A pair of these brackets joins a gripper's flat frame to a robot arm's wrist, one on each side of the frame plate. Take the wrist face as y = 0 and the plate surface under the bracket as z = 0.

Requirements:
- Sit on a 3 mm plate, 19 mm wide, whose end is 3 mm from the wrist face. Two M3 screws pass through at x = ±5, y = 7.
- Meet a flat, round wrist face 21 mm across, centred at z = -1.5. One M3 screw per bracket, at x = 0, z = 5.5, comes from the arm's side into a nut 5.5 mm across flats.
- Leave the nut reachable with an open wrench.
- Carry a 180 N pull at the wrist screw, from a knock on the jaws.
- Work indoors; 40,000 are needed a year.

An angle bent from sheet joins the two faces in one piece and leaves the nut open to a wrench from the rim. I choose 1.5 mm 5052-H32, because it accepts an inside radius equal to its thickness. At 40,000 a year, one die notches and bends it.

The wrist screw pulls 4.75 mm from the middle of the foot's sheet. Over the 19 mm width that gives 180 x 4.75 / (19 x 1.5² / 6) = 120 MPa, against roughly 190 MPa yield. Thinner 1.2 mm sheet would reach about 190 MPa and have no margin.

The flange follows a 10.5 mm radius about the wrist centre, so two brackets together match the round face. The foot is 10.5 mm long, leaving 3.5 mm beyond its screw centres. The wrist hole's edge is only 0.9 mm from the bend, where a hole made earlier would be drawn out of shape, so all three 3.2 mm holes are drilled after bending.

CAD program (build123d, mm):

```python
"""Wrist bracket. The foot lies on z = 0; the wrist face is y = 0."""

import math
from build123d import *

PLATE = 3.0
SCREW_HOLE = 3.2
LEAD_IN = 0.3  # on each face from which a screw enters a drilled hole
TAIL_WIDTH = 19.0
TAIL_SCREW_Y, TAIL_SCREW_PITCH = -18.0, 10.0
WRIST_Y = -25.0  # the wrist face, measured like TAIL_SCREW_Y from an origin on the gripper; FOOT_HOLES shifts it to y = 0
BRACKET_SHEET, BRACKET_BEND = 1.5, 1.5
FOOT_LENGTH, FOOT_CORNER = 10.5, 3.0
FLANGE_RADIUS, WRIST_PITCH = 10.5, 14.0  # the two flanges make one round face, with two holes
TAIL_HOLES = [(x * TAIL_SCREW_PITCH / 2, TAIL_SCREW_Y) for x in (-1, 1)]
FOOT_HOLES = [(x, y - WRIST_Y) for x, y in TAIL_HOLES]
WRIST_HOLE_Z = (WRIST_PITCH - PLATE) / 2
UNDERSIDE = Plane.XY.rotated((180, 0, 0))


def corners(sketch, points):
    return [v for v in sketch.vertices() if any(math.dist((v.X, v.Y), p) < 0.01 for p in points)]


def from_below(*points):
    return [Pos(*p) * UNDERSIDE.location for p in points]


def from_both_faces(thickness, *points):
    return from_below(*points) + [Pos(*p, thickness) for p in points]


outer = BRACKET_BEND + BRACKET_SHEET
with BuildPart() as bracket:
    with BuildSketch(Plane.YZ) as section:
        Polygon((0, 0), (FOOT_LENGTH, 0), (FOOT_LENGTH, BRACKET_SHEET), (BRACKET_SHEET, BRACKET_SHEET),
                (BRACKET_SHEET, FLANGE_RADIUS), (0, FLANGE_RADIUS), align=None)
        fillet(corners(section, [(0, 0)]), outer)
        fillet(corners(section, [(BRACKET_SHEET, BRACKET_SHEET)]), BRACKET_BEND)
    extrude(amount=TAIL_WIDTH / 2, both=True)
    fillet(bracket.edges().filter_by(Axis.Z).group_by(Axis.Y)[-1], FOOT_CORNER)
    with BuildSketch(Plane.XZ):
        with Locations((0, -PLATE / 2)):
            Circle(FLANGE_RADIUS)
    extrude(amount=-FOOT_LENGTH, mode=Mode.INTERSECT)
    with Locations(*from_both_faces(BRACKET_SHEET, *FOOT_HOLES), Pos(Z=WRIST_HOLE_Z) * Plane.XZ.location):
        CounterSinkHole(SCREW_HOLE / 2, SCREW_HOLE / 2 + LEAD_IN, BRACKET_SHEET, counter_sink_angle=90)

result = bracket.part
```
